A light beam with two propellers turns freely on this upright post, which stands in a plastic plate. Heights are from the plate's underside.

- Foot: pressed into a plain 1.9 mm through hole in a 2 mm polypropylene plate, flush below. The hole may come out 0.1 mm large and must still grip.
- Beam: occupies 82.1 to 84.5 mm, with a 2.25 mm bore that runs on the post.
- Two soft push-on collars, 4 mm long with 1.9 mm bores, sit below and above the beam. The upper one ends flush with the tip and leaves the beam at least 1 mm of free play.
- Diameter over the running length: 2.00 mm, the standard of the construction range.
- Bending at the foot: up to 18 N mm, at which the toy tips over a corner of its plate.
- Dry use on a table or window sill; children handle it.
- Yearly need: 50,000.

Adding up the heights gives the length: beam top at 84.5 mm, 1.5 mm of play and a 4 mm collar make 90 mm.

Strength is no issue. At the knurl's 1.9 mm roots, 18 N mm gives about 27 MPa, little for steel. The hard part is holding on in 2 mm of plastic. A plain 2.00 mm end would lose its grip in a hole 0.1 mm large, so the foot has a straight knurl of 20 teeth, 2.1 mm over the crests and 1.9 mm over the roots. Its crests still bite by 0.1 mm there.

Rolling raises the crests with metal from the roots, so plain 2 mm wire is enough. The knurl stops at 2 mm height, level with the plate's top.

A header cuts the wire and forms 0.3 mm chamfers at both ends. These narrow the ends to 1.4 mm, which guides them into the 1.9 mm holes. Tumbling and nickel plating give a smooth running surface that resists rust.

The model, in build123d:

```python
"""Shaft."""

from build123d import *

BASE_T = 2
SHAFT_D, SHAFT_L, SHAFT_CHAMFER = 2, 90, 0.3
KNURL_D, KNURL_TEETH, KNURL_DEPTH = 2.1, 20, 0.1  # straight knurl on the foot: 0.1 tight on average, and its crests still bite in a hole 0.1 large
ON_FLOOR = (Align.CENTER, Align.CENTER, Align.MIN)

with BuildPart() as shaft:
    Cylinder(SHAFT_D / 2, SHAFT_L, align=ON_FLOOR)
    chamfer(shaft.edges().filter_by(GeomType.CIRCLE), SHAFT_CHAMFER)
    with Locations((0, 0, SHAFT_CHAMFER)):
        Cylinder(SHAFT_D, BASE_T - SHAFT_CHAMFER, align=ON_FLOOR, mode=Mode.SUBTRACT)
    with BuildSketch(Plane.XY.offset(SHAFT_CHAMFER)):  # the knurl's crests and roots
        Polygon(*[Vector(KNURL_D / 2 - KNURL_DEPTH * (k % 2), 0).rotate(Axis.Z, 180 * k / KNURL_TEETH) for k in range(2 * KNURL_TEETH)], align=None)
    extrude(amount=BASE_T - SHAFT_CHAMFER)

result = shaft.part
```
